- Carries one end of a drop-down oven door. Two per oven, 4,000 a year.
- Datum: hinge axis; y to the rear, z up (mm).
- Lies flat on the door jamb, a 1 mm sheet with M5 studs at (32, -17) and (-8, 42).
- Holds a bronze bush with a 22.06 seat on the axis, and a stop block, 12 x 8 in section, welded in at (32, 28).
- Room on the jamb: y from -20 to 50, z from -52 to 62.
- The door must be adjustable towards its seal by 1, and away from it by 0.5.
- Load: the open door pushes up on the stop with 530 N, 32 behind the axis, and down on the bush with 650 N. A spring pulls the bush to the rear with 140 N.
- Warm, no lubrication except paste in the bush.

About the point midway between the studs, the loads on stop and bush make a torque of 20 N·m. The studs are 71 mm apart, so each takes about 280 N from it, which a flat plate spreads into the thin jamb.

I use 3 mm 304 stainless, 60 x 80, laser-cut with 3 mm corners. The stud holes are slots 6.5 x 5.5, offset 0.25 mm to the front. They let the plate move exactly 1 mm inward and 0.5 outward, and the nuts' clamping holds it there.

The stop block's window has 0.3 mm of play and locates the block for welding. The bush's seat can't be left as the laser cuts it, because the press fit is only 0.06 mm. It is cut small, then drilled and reamed to 22.

The model, in FreeCAD:

```python
"""Hinge plate, drawn lying flat: x here is the brief's y, y is its z, and z is the thickness.

The origin is on the hinge axis.
"""

import FreeCAD as App
import Part
from FreeCAD import Vector

PLATE = 3
WIDE_CLEAR = 5.5
CUT_PLAY = 0.3
BUSH_D = 22
STOP = (32, 28)
STOP_W = 12
STOP_H = 8
STUDS, STUD_D = [(32, -17), (-8, 42)], 5
SET_IN, SET_OUT = 1, 0.5


def slot(x, y, length, width):
    """A slot along x, centred on (x, y), as deep as the plate."""
    r = width / 2
    h = length / 2 - r
    a, b = Vector(x - h, y - r, 0), Vector(x + h, y - r, 0)
    c, d = Vector(x + h, y + r, 0), Vector(x - h, y + r, 0)
    outline = Part.Wire([
        Part.LineSegment(a, b).toShape(),
        Part.Arc(b, Vector(x + h + r, y, 0), c).toShape(),
        Part.LineSegment(c, d).toShape(),
        Part.Arc(d, Vector(x - h - r, y, 0), a).toShape(),
    ])
    return Part.Face(outline).extrude(Vector(0, 0, PLATE))


plate = Part.makeBox(60, 80, PLATE, Vector(13 - 60 / 2, 13 - 80 / 2, 0))
plate = plate.makeFillet(3, [e for e in plate.Edges if e.BoundBox.ZLength > PLATE / 2])

stop_w, stop_h = STOP_W + CUT_PLAY, STOP_H + CUT_PLAY
plate = plate.cut(
    Part.makeBox(stop_w, stop_h, PLATE, Vector(STOP[0] - stop_w / 2, STOP[1] - stop_h / 2, 0))
)
for y, z in STUDS:
    plate = plate.cut(
        slot(y + (SET_OUT - SET_IN) / 2, z, STUD_D + SET_IN + SET_OUT, WIDE_CLEAR)
    )
plate = plate.cut(Part.makeCylinder(BUSH_D / 2, PLATE))

result = plate
Part.show(result)
```
